Background: a router's vertical ball screw is held at its top. This part steadies the lower end and stops the slide if it overruns. Datum: screw axis, z 0 at the part's foot.

What it has to meet:

- It is fixed to a flat wall 30 mm behind the axis, in a trough 83 mm wide. M6 threads lie at x ±27, z 9 and 41, and 6 mm dowels at x ±27, z 25, standing out 10 mm.
- A 6002 bearing (32 x 9 mm) sits at z 40 to 49 and must slide 1 mm each way as the screw grows. The journal is 15 mm and passes downward.
- A buffer ring, 38 mm outside and 27 mm inside, is glued on top at z 50. It can pass on 6 kN downward.
- A dust strip is screwed to the front, 29 mm before the axis, with M4 at x ±12, z 25.
- The slide's guide blocks run past both sides. Their inner faces lie at x ±41, from 0.5 to 35 mm before the axis.
- Yearly number: 100.

Wall, strip and buffer set the reach: 59 mm deep and 50 mm high. I make it 78 mm wide, which leaves 2.5 mm at each side of the trough and 2 mm to the passing guide blocks. It is milled from 6061 bar in the vise, in three set-ups.

The bearing's bore is 32 mm and 11 mm deep for a 9 mm bearing, which gives it 1 mm each way. Below it a 27 mm hole lets the journal through.

A hit on the buffer pushes the block down the wall. Friction under the screws alone should not have to hold 6 kN, so two 6 mm dowels take it: 6000 / (2 x 28.3) = 106 MPa in shear. The load also tips the block forward, which pulls about 2.1 kN on each upper M6 screw.

The four screws go in from the front, with their heads sunk 20 mm so that the dust strip lies flat. The dowel holes are reamed in a jig to match the wall.

CAD program (CadQuery, mm):

```python
"""Tail block. It carries the tail bearing and the lower buffer, whose thrust goes through two dowels."""

import cadquery as cq

BOTH = (1, -1)


def corners(x, y, about=(0, 0)):
    return [(about[0] + a * x, about[1] + b * y) for a in BOTH for b in BOTH]


PITCH = {3: 0.5, 4: 0.7, 5: 0.8, 6: 1, 8: 1.25, 12: 1.75, 16: 2, 20: 2.5}
CLEAR = {3: 3.4, 4: 4.5, 5: 5.5, 6: 6.6, 8: 9, 12: 13.5, 16: 17.5}
COUNTERBORE = {5: 9, 6: 11, 8: 15, 16: 26}
LEAD_IN = 0.5
SLIP = 0.03
TROUGH_FLOOR = 20
SCREW_OUT = 50
HEAD_FRONT = 29
TAIL_H, TAIL_W, TAIL_SCREW_X, TAIL_GRIP = 50, 78, 27, 39
TAIL_HOLES, TAIL_DOWELS = corners(TAIL_SCREW_X, 16, (0, TAIL_H / 2)), [(s * TAIL_SCREW_X, TAIL_H / 2) for s in BOTH]
TAIL_D = 32
TAIL_BEARING_W = 9
TAIL_CLEAR = 27
TAIL_FLOAT = 1  # the tail bearing slides so far each way in its seat as the screw and the wall behind the block grow
DUST_FOOT_X = 12


def tapped(body, points, m, depth):
    """A blind thread; the tap drill runs three pitches deeper."""
    drill = round(m - PITCH[m] + 0.01, 1)
    return body.pushPoints(points).cboreHole(drill, m, depth, depth + 3 * PITCH[m])


rear = SCREW_OUT - TROUGH_FLOOR
top = cq.Workplane("XY", origin=(0, 0, TAIL_H))
front_face = cq.Workplane("XZ", origin=(0, -HEAD_FRONT, 0))
rear_face = cq.Workplane("XZ", origin=(0, rear, 0))

support = (
    cq.Workplane("XY", origin=(0, -HEAD_FRONT, 0))
    .box(TAIL_W, HEAD_FRONT + rear, TAIL_H, centered=(True, False, False))
    .copyWorkplane(top)
    .cboreHole(TAIL_CLEAR, TAIL_D, TAIL_BEARING_W + 2 * TAIL_FLOAT)
    .faces(">Z")
    .edges("%CIRCLE")
    .chamfer(LEAD_IN)
)
support = (
    support.copyWorkplane(front_face)
    .pushPoints(TAIL_HOLES)
    .cboreHole(CLEAR[6], COUNTERBORE[6], HEAD_FRONT + rear - TAIL_GRIP)
)
support = support.copyWorkplane(rear_face).pushPoints(TAIL_DOWELS).circle((6 + SLIP) / 2).cutBlind(12)
support = tapped(support.copyWorkplane(front_face), [(s * DUST_FOOT_X, TAIL_H / 2) for s in BOTH], 4, 8)

result = support
```
